An inner glass door hangs on two upright pins, one at its top corner and one at its bottom. Each pin turns in a bracket on the cabinet's steel front frame; one design should serve both ends.

- The pin is 6 mm in diameter. Its axis stands 12.5 mm off the frame. It projects 19.5 mm from the end face of the door's corner fitting, which is 12.6 mm thick.
- At the bottom that end face rests on the bracket; at the top there is 2 mm of play.
- Two M4 nuts are fixed in the frame, 19.5 and 50.5 mm from the pin's axis, towards the door's free side. Their line is square to the pin, 10 mm from the end face at the bottom and 12 mm at the top.
- An outer door passes 37 mm off the frame. Its hinge axis stands 40 mm off the frame and 42 mm from the pin's axis, away from the glass door's free side; its gasket swings round that axis at a radius of 41 mm.
- Load with someone leaning on the open door: 100 N along the pin, 60 N across it.
- Condensation, 70% ethanol. 4,000 brackets a year.

I make it a zinc die casting: small, stiff, and needed in thousands from one die. Powder coating protects it from the damp.

It is a block 66 x 20 mm and 20 high. The 20 mm width puts the lower door fitting straight on its side face. There 100 N at 12.5 mm from the frame pulls the two screws with only 100 x 12.5 / 10 = 125 N together.

The outer door's gasket limits the length. The block ends 6 mm past the pin's axis, so its front corner would lie √((42 - 6)² + (40 - 20)²) = 41.2 mm from that door's hinge axis. Draft and a 1 mm rounding make it 41.8 mm. The gasket, at 41 mm, passes with less than 1 mm to spare, so the block mustn't grow at that end.

A solid block would shrink unevenly, so pockets leave walls of roughly 2 to 4 mm. Three open to the front, and the outer two give access to the screws, whose heads sit on a 3 mm floor. At the pivot the pocket opens to the rear instead, so the front stays closed over the pin.

The pivot hole is drilled after casting, 6.2 mm through both side walls. Because it goes right through, the same bracket serves top and bottom. Bearing pressure is about 60 / (6 x 3) = 3.3 MPa.

The part in CadQuery (millimetres):

```python
"""Glass bracket.

z = 0 is the frame's face and z points away from it; x = 0 is the block's middle.
The pin's axis runs along y at x = 27, z = 12.5.
GLASS_PIVOT and BRACKET_X are places on the cabinet: x from its middle, y back from the frame's face.
"""

import cadquery as cq

GLASS_T = 5
GLASS_OFF = 10
GLASS_PIVOT = (259, -GLASS_OFF - GLASS_T / 2)
SHOE_PIN = 6
BLOCK_H, BLOCK_WALL = 20, 3  # height off the frame; side walls and floors
BRACKET_L, BRACKET_W, BRACKET_X, BRACKET_POCKETS = 66, 20, 232, (-23.5, -8, 7.5)


def rounded_rects(length, width, radius, xs=(0,)):
    return (
        cq.Sketch()
        .push([(x, 0) for x in xs])
        .rect(length, width)
        .reset()
        .vertices()
        .fillet(radius)
        .reset()
    )


def edges_at(z):
    return cq.selectors.BoxSelector((-100, -100, z - 0.1), (100, 100, z + 0.1))


def pocketed_block(length, width, pockets, pocket_l, screws):
    return (
        cq.Workplane("XY")
        .placeSketch(rounded_rects(length, width, 3))
        .extrude(BLOCK_H, taper=1)
        .faces(">Z")
        .edges()
        .fillet(1)
        .faces(">Z")
        .workplane(origin=(0, 0, BLOCK_H))
        .placeSketch(rounded_rects(pocket_l, width - 2 * BLOCK_WALL, 2, pockets))
        .cutBlind(BLOCK_WALL - BLOCK_H, taper=1.5)
        .edges(edges_at(BLOCK_WALL))
        .fillet(1)
        .faces(">Z")
        .workplane(origin=(0, 0, BLOCK_H))
        .pushPoints([(x, 0) for x in screws])
        .hole(2 * 2.25)
    )


drilled = True

pivot = GLASS_PIVOT[0] - BRACKET_X
bracket = pocketed_block(BRACKET_L, BRACKET_W, BRACKET_POCKETS, 12.5, BRACKET_POCKETS[::2])

# cored from behind
core = (
    cq.Workplane("XY")
    .placeSketch(rounded_rects(13.5, BRACKET_W - 2 * BLOCK_WALL, 2, [pivot - 3]))
    .extrude(BLOCK_H - BLOCK_WALL, taper=1.5)
)
bracket = bracket.cut(core).edges(edges_at(BLOCK_H - BLOCK_WALL)).fillet(1)

if drilled:
    pin = (
        cq.Workplane("XZ")
        .center(pivot, -GLASS_PIVOT[1])
        .circle(SHOE_PIN / 2 + 0.1)
        .extrude(BRACKET_W, both=True)
    )
    bracket = bracket.cut(pin)

result = bracket
```
